Under the line side of a 10 kV switch, an insulating deck keeps a fitter at the fuses from reaching up, but it has slots round three live contacts, and this cover shuts them from behind. Taken from the front top edge of the earthed beam that carries the deck, the contacts' backs stand 130 mm forward, 230 mm apart, with their tops 6.9 mm up; the porcelain behind them rises 3.9 mm, the deck is 6.35 mm thick, and its slots are 110 mm wide from the beam to 112 mm forward and 54 mm wide beyond. A seat 710 mm long and 20 mm wide lies 12.7 mm up along the beam's rear edge, with M6 threads 28 mm back and 340 mm to each side of the middle; the cover must touch neither contacts nor porcelain, leave no gap for a 12 mm finger, and resist tracking in damp air, 150 times a year.

The cover reaches from an earthed beam almost to live metal, so it has to be an insulator throughout. GPO-3 laminate resists tracking, and a router cuts the plain outline from 6.35 mm sheet without special tooling.

It is 162 mm deep. The front edge stops 6 mm behind the contacts, too close for a finger, and laps 12 mm past the end of the wide slots. From that edge back to the seat there are 142 mm of laminate surface, more than the 130 mm between contacts and beam.

The 710 mm width covers the outer slots, which end 285 mm from the middle, with 70 mm to spare on each side. Lying on its seat, the plate clears the deck by 6.35 mm and the porcelain by 8.8 mm.

Two 6.6 mm holes on one line, 10 mm from the rear edge, hold it. It weighs only 1.4 kg, so the front can overhang freely. The corners are rounded to 5 mm.

The model, in build123d:

```python
"""Rear deck. It shuts the deck's slots behind the hinge contacts, and stands clear of the deck and the porcelain. Its screws lie on the x axis."""

from build123d import *

INCH = 25.4
FLAT_5 = 4.76
FLAT_6 = 6.35
FLAT_13 = 12.7
CLEAR = {5: 5.5, 6: 6.6, 8: 9, 10: 11, 12: 13.5, 16: 17.5, 20: 21}
BUSHING_X = -1100
HV_BAR_T = FLAT_5
INSULATOR_H = 130
POLE_X = BUSHING_X + FLAT_6 / 2 + HV_BAR_T  # heads of the insulators
BEAM_X = POLE_X + INSULATOR_H
BEAM_W = 1.5 * INCH
DECK_T = FLAT_6
DECK_CORNER = 5
REAR_DECK_X = POLE_X + 6
REAR_DECK_SCREW_Y = 340
DECK_PACKER = (20, FLAT_13)
REAR_DECK_W = 2 * REAR_DECK_SCREW_Y + 30
HANGING = (Align.CENTER, Align.CENTER, Align.MAX)


def holes(d, points, plane=Plane.XY, depth=None):
    """Holes at points of a plane: through, or so deep under it."""
    with Locations(*[plane * Pos(*point) for point in points]):
        if depth:
            Cylinder(d / 2, depth, align=HANGING, mode=Mode.SUBTRACT)
        else:
            Hole(d / 2)


def grid(xs, ys):
    return [(x, y) for x in xs for y in ys]


def both(value, middle=0):
    return (middle - value, middle + value)


REAR_DECK_SCREWS = grid(both(REAR_DECK_SCREW_Y), [0])

with BuildPart() as deck:
    with BuildSketch():
        with Locations((0, DECK_PACKER[0] / 2)):
            RectangleRounded(REAR_DECK_W, BEAM_X + BEAM_W - REAR_DECK_X, DECK_CORNER, align=(Align.CENTER, Align.MAX))
    extrude(amount=DECK_T)
    holes(CLEAR[6], REAR_DECK_SCREWS)

result = deck.part
```
